- Adds lift high up in an underwater robot, so that it rights itself. Five are stacked on each side.
- Each must give at least 60 g of net lift in fresh water.
- Datum: the robot's middle in plan; x to the side, y aft.
- The stack hangs under a flat plate, with a deck 86 mm below it.
- Inboard a tray wall stands at x = 46, with a 4.5 mm cable along it. Outboard a frame's inner face is at x = 113.
- Thrusters, 66 mm across, sit at x = 80, y = ±103. Their 59 mm jets run at 45° along the lines x + |y| = 183 and must stay free.
- Nuts, 5.6 mm across, and their screws' ends stand up to 2 mm below the plate at x = 52, y = -60 and -5.
- Water to 8 m deep; 100 a year.

The free space is a prism between the tray, the frame and two slanting jets. A five-sided stack of rigid closed-cell foam of 100 kg/m³ fills most of it, cut from 15 mm sheet. Five layers make 75 mm and leave 11 mm over the deck.

The inboard edge is at x = 51, which leaves the cable a 5 mm lane. The three slanted sides stay at least 4 mm outside the jets and 2 mm off the thrusters. Corners have a 6 mm radius.

The area is about 4,970 mm², so a layer has 75 cm³. It lifts 75 g and weighs 7.5 g, which leaves 67 g.

Two 8 mm notches clear the nuts. Only the top layer needs them, but all layers have them so that there is one shape to cut. Turned over, the same piece fits the other side of the robot.

CAD program (FreeCAD, mm):

```python
"""Side float. Foam under the top plate, between the thrusters' jets; it lifts the centre of buoyancy over the centre of mass"""

import FreeCAD as App
import Part
from FreeCAD import Vector

FOAM_T = 15
SIDE_FLOAT = [(51, -79), (82, -50), (96, -10), (96, 39), (51, 81)]
FLOAT_NOTCH_D = 8  # clears the tray's nuts
TRAY_BOLT_X, TRAY_BOLT_Y = 52, (-60, -5)


points = [Vector(x, y, -FOAM_T / 2) for x, y in SIDE_FLOAT]
outline = Part.makePolygon(points + points[:1])
layer = Part.Face(outline).extrude(Vector(0, 0, FOAM_T))

corners = [e for e in layer.Edges if e.BoundBox.ZLength > FOAM_T / 2]
layer = layer.makeFillet(6, corners)

notches = [
    Part.makeCylinder(FLOAT_NOTCH_D / 2, FOAM_T, Vector(TRAY_BOLT_X, y, -FOAM_T / 2))
    for y in TRAY_BOLT_Y
]
result = layer.cut(notches)
Part.show(result)
```
